This is the upper body of a round robot vacuum cleaner. It surrounds battery-powered electronics that run unattended, so it must not feed a fire.

From the robot's centre (x aft, y left, z down from the top face):
- seven chassis posts end at z 20, for 2.9 mm screws: (−128, ±63.5), (28, ±158), (108, ±116), (160, 21)
- chassis deck, radius 171.8 at the rear, z 50 to 53
- glued top plate, radius 168.5, 2.5 thick, flush
- lid, x −50.6 to 74, y ±100, its front edge rounded about the hinge; its 4 mm pins lie at x −46, z 4.6, clamped at y ±107
- dust bin, x −34 to 62, y −92 to 78, lifted out upward; its catch stands out to y 82 at x 2 to 26
- two 14 mm keys at (−110, ±12); their board at z 10.5, screwed at (−110, ±29)
- exhaust duct opens aft, y −2 to −90, z 22 to 50
- three obstacle sensor boards stand upright at radius 160, straight ahead and 42° to each side, in slots that open upward; their top edges are at z 21.9
- two wheel springs, 7 mm thick, run along x at y ±136.5, z 16.8; their front ends hang on pegs that swing between x −58 and −42
- buzzer at (−90, −18)

The bumper covers the front half below z 5.8, outer radius 174.7, inner 172.8, and moves in 4 mm. Low furniture must press it first. Yearly need: 100,000.

Fire decides the grade: flame-retardant ABS V0, injection moulded, with the cavity forming the visible outside.

The roof is 2.8 mm thick under the inlaid plate, and the rear wall is about 2.5 mm. In front there is no outer wall, because the bumper takes its place. There the rim stands back to a radius of 171 mm, so a sofa edge that hangs below the bumper's top pushes it 3.7 mm before it touches the shell. An edge that ends higher, in the top 5.8 mm, passes over the bumper and meets the rim alone, so there the need is missed. The bumper must rise to the top face. To leave it its 4 mm, the rim in front must then stand back to 168.4 mm, and the glued plate there to 166 mm. An inner wall at 168.4 mm, braced by ribs, stands 0.4 mm behind the pushed-in bumper.

A bay with walls in front and at both sides guides the bin and stiffens the large opening. It leaves the bin 0.5 to 1 mm at each side, and two ribs in front leave it 0.1 mm. Two wells beside the lid let fingers reach under its edge. The hinge pins lie in open grooves, so they need no cross holes in this big tool.

The exhaust leaves through 28 slots, 2.2 mm wide. They all point aft, so one slide forms them. Seven bosses meet the chassis posts.

CAD program (CadQuery, mm):

```python
"""Top shell."""

import math
import cadquery as cq


def polar(r, angle, centre=(0, 0)):
    return (centre[0] + r * math.cos(math.radians(angle)), centre[1] + r * math.sin(math.radians(angle)))


def both(*points):
    """Each point and its mirror image on the other side of the centre line."""
    return [(x, side * y) for x, y in points for side in (1, -1)]


def ahead(r, bearing):
    """A point at a bearing from straight ahead, positive to the left."""
    return polar(r, 180 - bearing)


WALL, THIN, DRAFT, DEEP_DRAFT = 2.5, 2.0, 1.0, 0.6
PILOT = 2.3
BOSS = 6.0
SMALL_PILOT = 1.75
SMALL_BOSS = 4.8
BODY_R = 175
RIM_Z = 60
SPLIT_X = 13.5
DECK_Z0 = 50
SHELL_POSTS, SHELL_POST_Z = both((-128, 63.5), (28, 158), (108, 116)) + [(160, 21)], 20
IR_W = 7.6
PLATE_R, PLATE_T, ROOF_Z = 168.5, 2.5, 5.3
BROW_R, BROW_EDGE_R = 171, 1.5  # over the bumper the rim stands back, so that furniture that hangs below the bumper's top presses the bumper before it meets the rim
LID = (-46, 74, -100, 100)
LID_AXIS = (-46, 4.6)
LID_EDGE_R = 4.6
PIVOT_D = 4
CLAMP_PITCH = 13
CLAMP_RISE = 2.4
LID_CLAMP_Y = 107
BUTTONS, BUTTON_D, BUTTON_SCREWS, BUTTON_BOARD_Z = both((-110, 12)), 14, both((-110, 29)), 10.5
FINGER_WELL, FINGER_WELL_Z = (46, 66, 96, 122), 12  # one reaches under each side of the lid
BUZZER_AT = (-90, -18)
BUZZER_HOLES = [BUZZER_AT, *[polar(3.4, a, BUZZER_AT) for a in range(30, 360, 60)]]
VENT_Y, VENT_PITCH, VENT_COUNT, VENT_ROWS = -18, 5, 14, ((24, 35), (38, 49))
BACKSTOP_R = 168.4
BAND_Z = 24
CARRIER_Z = 31.5
EYE_R = 160
EYE_BEARINGS = (0, 42, -42)
HOOD_FLOOR_Z = 20.8
SPRING_Y = 136.5
BIN = (-34, 62, -92, 78)
BIN_SHELF_Z = 30
BIN_CATCH_X = (2, 26)
BIN_RIBS_Y = (-65, 55)


def grown(box, by):
    return (box[0] - by, box[1] + by, box[2] - by, box[3] + by)


def block(box, z0, z1, draft=DRAFT, r=0):
    """A block over (x0, x1, y0, y1), from z0 to z1; with draft it narrows on the way."""
    x0, x1, y0, y1 = box
    base = cq.Workplane("XY", origin=((x0 + x1) / 2, (y0 + y1) / 2, z0))
    if r:
        base = base.placeSketch(cq.Sketch().rect(abs(x1 - x0), abs(y1 - y0)).vertices().fillet(r))
    else:
        base = base.rect(abs(x1 - x0), abs(y1 - y0))
    return base.extrude(z1 - z0, taper=draft)


def sector(r0, r1, bearing0, bearing1, z1, draft=DEEP_DRAFT):
    """Part of a ring about the robot's centre, between two bearings, from the roof to z1."""
    height = z1 - ROOF_Z
    lean = height * math.tan(math.radians(draft))
    ring = (
        cq.Workplane("XZ")
        .polyline([(r0, ROOF_Z), (r1, ROOF_Z), (r1 - lean, z1), (r0 + lean, z1)])
        .close()
        .revolve(360, (0, 0, 0), (0, 1, 0))
        .rotate((0, 0, 0), (0, 0, 1), 10)  # keeps the ring's seam clear of the sectors
    )
    # a wedge that leans outward, so that both its sides close in by the draft
    low, high = sorted((bearing0, bearing1))
    corners = [(0, 0), ahead(3 * r1, high), ahead(3 * r1, low)]
    triangle = cq.Wire.makePolygon([cq.Vector(x, y, ROOF_Z) for x, y in corners], close=True)
    shift = ahead(lean / math.sin(math.radians((high - low) / 2)), (low + high) / 2)
    wedge = cq.Solid.extrudeLinear(triangle, [], cq.Vector(shift[0], shift[1], height))
    return ring.intersect(cq.Workplane(obj=wedge))


def turn(profile, corner, r):
    """Revolves a profile of (radius, height) about the upright axis, with one corner rounded."""
    section = (
        cq.Sketch()
        .polygon([*profile, profile[0]])
        .vertices(cq.selectors.NearestToPointSelector((corner[0], corner[1], 0)))
        .fillet(r)
    )
    return cq.Workplane("XZ").placeSketch(section).revolve(360, (0, 0, 0), (0, 1, 0))


def add_bosses(body, points, tip_z, depth, d=BOSS, pilot=PILOT):
    """Screw bosses from the roof to their tips, with pilot holes and a lead-in."""
    height = tip_z - ROOF_Z
    posts = (
        cq.Workplane("XY", origin=(0, 0, ROOF_Z))
        .pushPoints(points)
        .circle(d / 2 + height * math.tan(math.radians(DEEP_DRAFT)))
        .extrude(height, taper=DEEP_DRAFT)
    )
    return (
        body.union(posts)
        .copyWorkplane(cq.Workplane("XY", origin=(0, 0, tip_z)))
        .pushPoints(points)
        .cskHole(pilot, pilot + 0.6, 90, depth)
    )


def at_bearing(solid, bearing):
    """Turns a solid that was drawn along +x to a bearing."""
    return solid.rotate((0, 0, 0), (0, 0, 1), 180 - bearing)


LID_CLAMPS = both((LID_AXIS[0], LID_CLAMP_Y))


def clamp_holes(points):
    return [(x + s * CLAMP_PITCH / 2, y) for x, y in points for s in (1, -1)]


_, _, ly0, ly1 = LID
axis_x, axis_z = LID_AXIS
front = axis_x - LID_EDGE_R - 0.4
bay = grown(BIN, 0.8)
front_half = [(-180, -180), (SPLIT_X + 4, -180), (SPLIT_X - 3.5, -165), (SPLIT_X - 3.5, 165), (SPLIT_X + 4, 180), (-180, 180)]
front_sketch = cq.Workplane("XY", origin=(0, 0, ROOF_Z))

brow = turn([(0, 0), (BROW_R - 0.1, 0), (BROW_R, ROOF_Z), (0, ROOF_Z)], (BROW_R - 0.1, 0), BROW_EDGE_R)
setback = (
    cq.Workplane("XY", origin=(0, 0, ROOF_Z))
    .polyline(front_half)
    .close()
    .extrude(-1 - ROOF_Z, taper=-DEEP_DRAFT)
    .cut(brow)
)
above_bumper = (
    cq.Workplane("XY", origin=(0, 0, ROOF_Z))
    .polyline(front_half)
    .close()
    .extrude(RIM_Z + 1 - ROOF_Z, taper=-DEEP_DRAFT)
)

body = turn(
    [
        (0, PLATE_T),
        (PLATE_R + 0.2, PLATE_T),
        (PLATE_R + 0.3, 0),
        (BODY_R - 0.9, 0),
        (BODY_R, RIM_Z - 0.8),
        (BODY_R - 0.8, RIM_Z),
        (BODY_R - WALL, RIM_Z),
        (BODY_R - WALL - 0.85, ROOF_Z),
        (0, ROOF_Z),
    ],
    (BODY_R - 0.9, 0),
    4,
)
body = body.cut(above_bumper).cut(setback)

for s in (1, -1):  # the wall steps in behind the bumper's ends
    body = body.union(
        sector(164.6, 167.4, s * 88.5, s * 96.2, DECK_Z0 - 0.3).union(sector(165.5, 173, s * 95.3, s * 96.2, DECK_Z0 - 0.3))
    )
    body = body.union(sector(BACKSTOP_R - 2.8, BACKSTOP_R, s * 60, s * 89, 44))
    body = body.union(block((-64, -30, s * (SPRING_Y + 4), s * (SPRING_Y + 5.8)), ROOF_Z, HOOD_FLOOR_Z - 1.3, DEEP_DRAFT))  # keeps the wheel spring on its peg

# the wall behind the bumper takes a hard knock; ribs brace it, and keep the obstacle sensors in their slots
body = body.union(sector(BACKSTOP_R - 2.8, BACKSTOP_R, -61, 61, BAND_Z - 5))
rib = block((BACKSTOP_R - 18.5, BACKSTOP_R - 1.5, -THIN / 2, THIN / 2), ROOF_Z, 13, DEEP_DRAFT)
for b in (15, 26, 51, 78):
    body = body.union(at_bearing(rib, b)).union(at_bearing(rib, -b))
for s in (1, -1):
    rib = block((EYE_R - 3.25, EYE_R + 6.25, s * 13.5 - 0.9, s * 13.5 + 0.9), ROOF_Z, CARRIER_Z - THIN - IR_W - 0.2, DEEP_DRAFT)
    for b in EYE_BEARINGS:
        body = body.union(at_bearing(rib, b))

# trough for the lid's hinge, bay for the bin
body = body.union(block((front - THIN, bay[0], ly0 + 12, ly1 - 12), ROOF_Z, 11.4))
body = body.union(block((bay[0] - 2.4, bay[1] - 1, bay[2] - 2.4, bay[3] + 2.4), ROOF_Z, BIN_SHELF_Z, DEEP_DRAFT, 2))
for s in (1, -1):
    body = body.union(block((axis_x - 9.5, axis_x + 9.5, s * ly1, s * (ly1 + 22)), PLATE_T, 1.2, 0))
body = body.cut(block((front, axis_x + LID_EDGE_R + 2.5, ly0 - 0.7, ly1 + 0.7), 0, 9.6))
body = body.cut(block(bay, 0, ROOF_Z + 1, 0.1, 4))
body = body.cut(block((bay[0], bay[1] + 5, bay[2], bay[3]), BIN_SHELF_Z + 1, ROOF_Z, DEEP_DRAFT, 4))
for y in BIN_RIBS_Y:
    body = body.union(block((bay[0] - 1, BIN[0] - 0.1, y - 1, y + 1), ROOF_Z + 5, BIN_SHELF_Z - 2, DEEP_DRAFT))
body = body.cut(block((BIN_CATCH_X[0] - 2, BIN_CATCH_X[1] + 2, bay[3] - 1, bay[3] + 4.5), 0, BIN_SHELF_Z + 1, DEEP_DRAFT))  # room for the bin's catch

for s in (1, -1):
    x0, x1, y0, y1 = grown(FINGER_WELL, THIN)
    body = body.union(block((x0, x1, s * y0, s * y1), ROOF_Z, FINGER_WELL_Z + THIN, DRAFT, 4 + THIN))
    x0, x1, y0, y1 = FINGER_WELL
    body = body.cut(block((x0, x1, s * y0, s * y1), PLATE_T, FINGER_WELL_Z, DRAFT, 4))
body = add_bosses(body, SHELL_POSTS, SHELL_POST_Z, 14)

# the lid's pins lie in two grooves, under clamps
for s in (1, -1):
    body = body.cut(block((axis_x - 4.1, axis_x + 4.1, s * (ly1 - 1), s * (ly1 + 20.5)), ROOF_Z, axis_z - PIVOT_D / 2 - 0.05, 0))
body = add_bosses(body, clamp_holes(LID_CLAMPS), axis_z + CLAMP_RISE, 5.1, SMALL_BOSS, SMALL_PILOT)

body = body.cut(cq.Workplane("XY").pushPoints(BUTTONS).circle((BUTTON_D + 0.5) / 2).extrude(ROOF_Z))
body = body.cut(cq.Workplane("XY").pushPoints(BUZZER_HOLES).circle(1).extrude(ROOF_Z))
body = add_bosses(body, BUTTON_SCREWS, BUTTON_BOARD_Z, 6.5, SMALL_BOSS, SMALL_PILOT)
for b in (-160, -140, -112, 112, 140, 180):
    body = body.union(sector(140 if abs(b) > 120 else 150, 167, b - 0.3, b + 0.3, ROOF_Z + 1.5, DRAFT))

for z0, z1 in VENT_ROWS:
    vents = (
        cq.Workplane("YZ", origin=(140, 0, 0))
        .pushPoints([(VENT_Y - k * VENT_PITCH, (z0 + z1) / 2) for k in range(VENT_COUNT)])
        .box(2.2, z1 - z0, BODY_R + 1 - 140, centered=(True, True, False))
        .edges("|X")
        .fillet(1)
    )
    body = body.cut(vents)

result = body
```
